A belt turns this shaft, which carries two magnet plates between a pair of bearings. Top speed is 9,100 rpm; torque is at most 0.4 N m. Distances run rearward from the front bearing's rear face.

- Bearings: 8 mm bore, 5 mm wide, inner rings 10.6 mm across; from -5 to 0 and from 22.16 to 27.16 mm.
- Magnet plates: 2.28 mm thick, from 2.3 mm and up to 19.86 mm, with a 13 mm hub between them. Holes are 10.00 mm with flats 8.9 mm apart. Both plates must run true and keep the same angle, so that their magnets face each other.
- A loose spacer fills the room between rear plate and rear bearing. Another, 4.8 mm long, follows that bearing, then a 7 mm high M6 nut, which clamps this row at 2 N m.
- Pulley: 8 mm bore, from -6.8 to -22.5 mm; two M3 set screws at -9.7 mm, 90° apart.
- 400 shafts a year.

One nut has to clamp plates, hub and rear bearing, so behind a single collar the seats step down toward the rear and the pieces slide on from there. I turn the shaft from 303 stainless, mill the flats and grind the journals and the plate seat.

A 10.4 mm shoulder, 0.8 mm long, meets only the front bearing's inner ring. Next to it a 14 mm collar takes the first plate. The plate seat is 9.98 mm, so each plate centres within 0.01 mm. Two flats, 8.6 mm apart, run along the whole seat and set both plates to the same angle.

The seat ends 0.5 mm inside the rear plate, so the spacer presses on the plate and not on the shaft. The thread relief, 4.6 mm across, lies under the last spacer for the same reason. The nut pulls with about 1.7 kN, which is 100 MPa there; the torque adds only a few MPa in the 8 mm section.

The pulley end is 7.97 mm, with a flat 0.5 mm deep for one set screw.

The part in FreeCAD (millimetres):

```python
"""Generator shaft. z runs rearward; the front bearing's rear face, the brief's datum, is at z = 2.52."""

import FreeCAD as App
import Part
from FreeCAD import Vector

M6, M6_RELIEF_D, M6_RELIEF = 6, 4.6, 2  # shaft threads
EDGE = 0.3
SHEET = 1.52
SHAFT_D = 8
BEARING_W = 5
BEARING_FLANGE = 1
SHOULDER_D = 10.4
SHOULDER = 0.8
PILOT_PLAY = 0.02
SLIP, FLAT, FLAT_L = 0.03, 0.5, 6  # pulley seats
SHAFT_END_Y, SHAFT_CHAMFER = -20.3, 0.5
NOSE_L = 2
LIP = 1
THREAD_L = 10.5
FRONT_BEARING_Y = SHEET - NOSE_L + LIP
SHAFT_SPACER_L = 4.8
SET_SCREW_Z = 2.9
PULLEY_Y = FRONT_BEARING_Y - SHAFT_SPACER_L
FLAT_Y = PULLEY_Y - SET_SCREW_Z
STATOR_T = 6
STATOR_Y = 10.6
MAGNET_T = 3
AIR_GAP = 1
POCKET = 0.5
ROTOR_T = 2.28
ROTOR_SEAT_D, ROTOR_SEAT_AF, ROTOR_COLLAR_D = 10, 8.6, 14
HUB_L = STATOR_T + 2 * (AIR_GAP + MAGNET_T - POCKET)
HUB_Y = STATOR_Y + (STATOR_T - HUB_L) / 2
FRONT_PLATE_Y = HUB_Y - ROTOR_T
GENERATOR_SHOULDER_Y = SHEET + BEARING_FLANGE
GENERATOR_JOURNAL_Y = GENERATOR_SHOULDER_Y - BEARING_W - 1
REAR_PLATE_Y = 2 * STATOR_Y + STATOR_T - SHEET
ROTOR_SPACER_Y = HUB_Y + HUB_L + ROTOR_T
ROTOR_SEAT_END = ROTOR_SPACER_Y - 0.5
REAR_BEARING_Y = REAR_PLATE_Y - BEARING_FLANGE
GENERATOR_NUT_Y = REAR_BEARING_Y + BEARING_W + SHAFT_SPACER_L
JOURNAL_END = GENERATOR_NUT_Y - M6_RELIEF
GENERATOR_END_Y = JOURNAL_END + THREAD_L


def cylinder(d, start, end):
    return Part.makeCylinder(d / 2, end - start, Vector(0, 0, start))


def flat(d, depth, start, end, angle=0):
    box = Part.makeBox(d, d, end - start, Vector(d / 2 - depth, -d / 2, start))
    return box.rotated(Vector(0, 0, 0), Vector(0, 0, 1), angle)


def bottom_edge(shape):
    return min(shape.Edges, key=lambda e: e.CenterOfMass.z)


def top_edge(shape):
    return max(shape.Edges, key=lambda e: e.CenterOfMass.z)


def shaft_ends(shaft, journal_y, thread_y, end_y):
    """The pulley seat in front of a shaft and the M6 thread behind it."""
    seat = cylinder(SHAFT_D - SLIP, SHAFT_END_Y, journal_y)
    seat = seat.makeChamfer(SHAFT_CHAMFER, [bottom_edge(seat)])
    relief = cylinder(M6_RELIEF_D, thread_y, thread_y + M6_RELIEF)
    thread = cylinder(M6, thread_y + M6_RELIEF, end_y)
    thread = thread.makeChamfer(SHAFT_CHAMFER, [top_edge(thread)])
    return (
        shaft.fuse(seat)
        .fuse(relief)
        .fuse(thread)
        .cut(flat(SHAFT_D, FLAT, FLAT_Y - FLAT_L / 2, FLAT_Y + FLAT_L / 2))
    )


rotor_seat = cylinder(ROTOR_SEAT_D - PILOT_PLAY, FRONT_PLATE_Y, ROTOR_SEAT_END)
rotor_seat = rotor_seat.makeChamfer(EDGE, [top_edge(rotor_seat)])
shaft = (
    cylinder(SHAFT_D, GENERATOR_JOURNAL_Y, JOURNAL_END)  # journals for two F688 bearings
    .fuse(cylinder(SHOULDER_D, GENERATOR_SHOULDER_Y, GENERATOR_SHOULDER_Y + SHOULDER))
    .fuse(cylinder(ROTOR_COLLAR_D, GENERATOR_SHOULDER_Y + SHOULDER, FRONT_PLATE_Y))
    .fuse(rotor_seat)
)
shaft = shaft_ends(shaft, GENERATOR_JOURNAL_Y, JOURNAL_END, GENERATOR_END_Y)
for side in (0, 180):
    shaft = shaft.cut(
        flat(ROTOR_SEAT_D, (ROTOR_SEAT_D - ROTOR_SEAT_AF) / 2, FRONT_PLATE_Y, ROTOR_SEAT_END, side)
    )

result = shaft.removeSplitter()
Part.show(result)
```
